- Rotor shaft and output of a 400 W servo motor with a brake; up to 4500 rpm.
- Datum: the mounting face; plus is toward the rear.
- Output: 14 h6 to -30 mm, M4 x 15 in its end, key 5 x 5 x 20 (DIN 6885 A) centred at -17.
- Front bearing: 15 mm bore, 1.1 to 12.1. The flange's hole before it is 15.6 mm.
- Rotor core and a balance ring at each end: 17 mm bores, 14 to 76.5, pressed on.
- Brake hub: 15 mm bore, 81 to 88.8, pressed on.
- Brake magnet: 15.5 mm bore, 93 to 114.4, must not touch.
- Rear bearing: 12 mm bore, 114.4 to 122.4.
- Encoder hub: 8 mm bore, from 122.4 to 128.1, held by an M3 screw in the shaft's end.
- Loads: 245 N sideways at the tip, 98 N axially, 3.8 N m peak.
- 20,000 a year.

Bending is greatest near the front. At the keyway's inner end, 245 N x 23 mm on a section modulus of 204 mm³ gives 28 MPa. C45 carries that untreated, so stiffness and fits govern.

The shaft is turned from bar, then all seats are ground between centres in one holding, so bearings, rotor and encoder share one axis. The centres are cut into the mouths of the two threaded holes. In a plain corner a grinding wheel leaves a radius, and the first balance ring, whose bore has no chamfer, would stop short of the collar by about that radius. So at the shoulders at 12.1, 14, 81 and 114.4 mm each seat has a relief groove 1 mm wide and 0.2 mm deep, in which the wheel runs out. The grooves are turned before grinding, with a tool whose corners are rounded by 0.2 mm at most. The one at the front bearing leaves 14.61 mm: there 245 N x 36.6 mm, the moment at the bearing's middle, on 306 mm³ gives at most 29 MPa, which C45 carries even if the groove's corners treble it.

A 19 mm collar from 12.1 to 14 mm stops the front bearing on one side and the first balance ring on the other. Grooves apart, the diameters behind it only fall: 17.03, 16.5, 15.03, 14.4, 12.01 and 7.98 mm. Every rear part therefore slides freely to the start of its seat; the first balance ring must then be pressed along the whole 17.03 mm seat and across its groove, 63.5 mm in all, to reach the collar. The steps at 81 and 114.4 mm locate brake hub and bearing. Pressed seats are 0.03 mm over their bores, bearing journals 0.01 mm. The 14.4 mm neck clears the brake magnet by 0.55 mm all round.

The part in build123d (millimetres):

```python
"""Shaft. Its origin lies in the plane of the mounting face; the keyway faces +x."""

from build123d import *

LEAD_IN = 0.4  # chamfer of the shaft's tip and of the front bearing's seat
TIGHT = 0.03  # a pressed seat is this much over its bore
STATOR_AT = 9.5
HOUSING_AT = 81
PITCH = {2: 0.4, 2.5: 0.45, 3: 0.5, 4: 0.7}  # ISO metric coarse
PILOT_H = 3
FRONT_BEARING, REAR_BEARING = (15, 35, 11, 21.4), (12, 28, 8, 17.1)
FRONT_BEARING_AT, REAR_BEARING_AT = 1.1, 114.4
BEARING_FIT = 0.01  # journals m5 are this much over the rings' bores
SHEET = 0.5
SHEETS = 105
STACK = SHEET * SHEETS
CORE_POST_L = (HOUSING_AT - STATOR_AT - STACK) / 2
STACK_AT = STATOR_AT + CORE_POST_L
ROTOR_AT, ROTOR_L = STACK_AT - 1, STACK + 2
ROTOR_BORE = 17
BALANCE_T = 4
COLLAR_D, HUB_BORE, BRAKE_NECK_D, TAIL_D, TAIL_END_AT = 19, 15, 14.4, 8, 127.5
HUB_AT = 81
HUB_L = 7.8
SHAFT_D, SHAFT_OUT, SHAFT_THREAD = 14, 30, 15
KEY_W, KEY_L, KEY_DEEP, KEY_AT = 5, 20, 3, -17
CODE_HUB_AT = REAR_BEARING_AT + REAR_BEARING[2]


def half_section(*points):
    """The section of a turned shape from (radius, z) points."""
    with BuildSketch(Plane.XZ) as section:
        Polygon(*points, align=None)
    return section.sketch


def drill_depth(size, thread):
    """Full-diameter depth of the tap drill under a blind thread."""
    return thread + 2 * PITCH[size]


def drilled_hole(size, deep):
    """A blind hole from z = 0 toward -z, with the drill's point."""
    with BuildPart() as hole:
        revolve(half_section((0, 0), (size / 2, 0), (size / 2, -deep), (0, -deep - 0.3 * size)), Axis.Z)
    return hole.part


def tapped_hole(size, thread):
    with BuildPart() as hole:
        add(drilled_hole(size - PITCH[size], drill_depth(size, thread)))
        Cylinder(size / 2, thread, align=(Align.CENTER, Align.CENTER, Align.MAX))
    return hole.part


def facing_front(x, y, z):
    return Location((x, y, z), (180, 0, 0))


SHAFT_STEPS = [(SHAFT_D, -PILOT_H - 0.5), (FRONT_BEARING[0] + BEARING_FIT, FRONT_BEARING_AT + FRONT_BEARING[2]), (COLLAR_D, ROTOR_AT - BALANCE_T),
               (ROTOR_BORE + TIGHT, ROTOR_AT + ROTOR_L + BALANCE_T + 1), (ROTOR_BORE - 0.5, HUB_AT), (HUB_BORE + TIGHT, HUB_AT + HUB_L + 0.5),
               (BRAKE_NECK_D, REAR_BEARING_AT), (REAR_BEARING[0] + BEARING_FIT, CODE_HUB_AT - 0.4), (TAIL_D - 0.02, TAIL_END_AT)]
TAIL_THREAD, CENTRE_RIM = 7, 0.6

# Relief grooves for the grinding wheel, one at each shoulder, as the seat's diameter and the station where the groove starts
GROOVE_W, GROOVE_DEEP = 1, 0.2
GROOVES = [(FRONT_BEARING[0] + BEARING_FIT, FRONT_BEARING_AT + FRONT_BEARING[2] - GROOVE_W), (ROTOR_BORE + TIGHT, ROTOR_AT - BALANCE_T),
           (HUB_BORE + TIGHT, HUB_AT), (REAR_BEARING[0] + BEARING_FIT, REAR_BEARING_AT)]


def shaft_profile():
    """(radius, z) from the tip to the tail; each seat has a lead-in at the end its part comes from, and the shoulders stay square."""
    points, start = [], -SHAFT_OUT
    for (d, end), (next_d, _) in zip(SHAFT_STEPS, SHAFT_STEPS[1:] + [(0, 0)]):
        r = d / 2
        if d == COLLAR_D:
            points += [(r - 0.3, start), (r, start + 0.3), (r, end - 0.3), (r - 0.3, end)]
        elif start < FRONT_BEARING_AT:
            points += [points[-1] if points else (r - LEAD_IN, start), (r, start + LEAD_IN), (r, end)]
        else:
            points += [(r, start), (r, end - 0.6), (r - 0.2 if d - next_d > 1.2 else next_d / 2, end)]
        start = end
    return list(dict.fromkeys(points))


with BuildPart() as shaft:
    revolve(half_section((0, -SHAFT_OUT), *shaft_profile(), (0, TAIL_END_AT)), Axis.Z)
    for seat, start in GROOVES:
        root, clear, end = seat / 2 - GROOVE_DEEP, seat / 2 + 0.1, start + GROOVE_W
        revolve(half_section((root, start), (clear, start), (clear, end), (root, end)), Axis.Z, mode=Mode.SUBTRACT)
    with BuildSketch(Plane.YZ.offset(SHAFT_D / 2 - KEY_DEEP)):
        with Locations((0, KEY_AT)):
            SlotOverall(KEY_L, KEY_W, rotation=90)
    extrude(amount=KEY_DEEP, mode=Mode.SUBTRACT)
    for place, size, thread in ((facing_front(0, 0, -SHAFT_OUT), 4, SHAFT_THREAD), (Location((0, 0, TAIL_END_AT)), 3, TAIL_THREAD)):
        with Locations(place):
            add(tapped_hole(size, thread), mode=Mode.SUBTRACT)
            CounterSinkHole(0.5, size / 2 + CENTRE_RIM, 2, 60)  # centre for turning and grinding

result = shaft.part
```
